Design the middle gear of a two-step drive for a small sweeping brush. Each step is 5:1. z counts from the motor's face.

It turns on a fixed steel pin of 2 mm, between case faces at z = 2.6 and 13.1. The motor's steel pinion is 18 mm away: module 0.5, 12 teeth, shift +0.3, z = 3.4 to 7.9. The output gear is PA6, also 18 mm away but at a right angle: module 0.5, 60 teeth, shift −0.3, z = 8.6 to 12.1. The output's shaft, 4.9 mm thick there, runs on past your gear toward the motor, in a case boss of 8 mm diameter that ends at z = 4. The case wall leaves a radius of 16.2 mm.

It runs at 900 rpm for 1,000 hours, greased once. A jammed brush puts 24 N mm on it. One per robot, 100,000 a year.

Both steps fit one moulded piece: a 60-tooth wheel for the motor and a 12-tooth pinion for the output. Acetal runs well on the steel pin and against steel and PA6, so no mesh is acetal on acetal.

The output's shaft decides the wheel's room. With a shift of −0.3 the tips reach 15.3 mm, and the shaft's surface is 18 − 2.45 = 15.55 mm away. The wheel starts at z = 4.6, so it passes over the shaft's boss with 0.6 mm to spare, and is 3 mm wide.

The pinion's +0.3 avoids undercut. A jam puts 24 / 3 = 8 N on its teeth: 8 / (0.5 × 3.5 × 0.3) = 15 MPa.

A thin hub of 4.4 mm reaches down to the case and leaves 0.4 mm of end play. The bore is 2.15 mm. A dish 1.2 mm deep thins the web and hides the gate below the running faces.

The part in CadQuery (millimetres):

```python
"""Side gear."""

from math import acos, cos, degrees, pi, radians, sin, tan
import cadquery as cq

SIDE_STAGE = (0.5, 12, 60)
SHIFT, BACKLASH, PIN_D = 0.3, 0.08, 2.0
STEP_WEB_Z = 5.8
GEAR_LOW = 2.8
GEAR_HIGH = 12.6


def polar(r, angle):
    return r * cos(radians(angle)), r * sin(radians(angle))


def teeth(module, count, shift, z):
    """An involute spur gear of 20 degrees, with a tooth on the x axis."""
    pressure, pitch = radians(20), module * count / 2
    base, tip, root = pitch * cos(pressure), pitch + module * (0.95 + shift), pitch - module * (1.25 - shift)
    involute = lambda a: tan(a) - a
    half = lambda r: degrees((pi / 2 + 2 * shift * tan(pressure) - BACKLASH) / count + involute(pressure) - involute(acos(min(base / r, 1))))
    foot = max(root, base)
    flank = (root if foot - root < 0.25 * module else foot, (foot + tip) / 2, tip)
    outline = cq.Workplane("XY", origin=(0, 0, z)).moveTo(*polar(root, -half(root)))
    for k in range(count):
        mid, following = 360 * k / count, 360 * (k + 1) / count
        up, down = [polar(r, mid - half(r)) for r in flank], [polar(r, mid + half(r)) for r in flank[::-1]]
        if flank[0] > root:
            outline = outline.lineTo(*up[0])
        outline = outline.threePointArc(up[1], up[2]).lineTo(*down[0]).threePointArc(down[1], down[2])
        if flank[0] > root:
            outline = outline.lineTo(*polar(root, mid + half(root)))
        outline = outline.lineTo(*polar(root, following - half(root)))
    return outline.close()


def dish(stage, hub, z0, z1):
    """The room that cores a wheel out between its hub and its rim."""
    rim = stage[0] * (stage[2] - 3.1) - 3
    return cq.Workplane("XY", origin=(0, 0, z0)).circle(rim / 2).circle(hub / 2).extrude(z1 - z0)


def step_gear(stage):
    """The compound gear next to a motor."""
    module, pinion, wheel = stage
    boss = cq.Workplane("XY", origin=(0, 0, GEAR_LOW)).circle(4.4 / 2).extrude(4.6 - GEAR_LOW)
    return (
        teeth(module, wheel, -SHIFT, 4.6).extrude(7.6 - 4.6)
        .cut(dish(stage, 5, 4.6, STEP_WEB_Z))
        .union(teeth(module, pinion, SHIFT, 7.6).extrude(GEAR_HIGH + 0.3 - 7.6))
        .union(boss)
        .faces("<Z").workplane(origin=(0, 0, GEAR_LOW)).hole(PIN_D + 0.15)
        # Chamfer at the mouth of the bore
        .faces("<Z").edges(cq.selectors.RadiusNthSelector(0)).chamfer(0.3)
    )


result = step_gear(SIDE_STAGE)
```
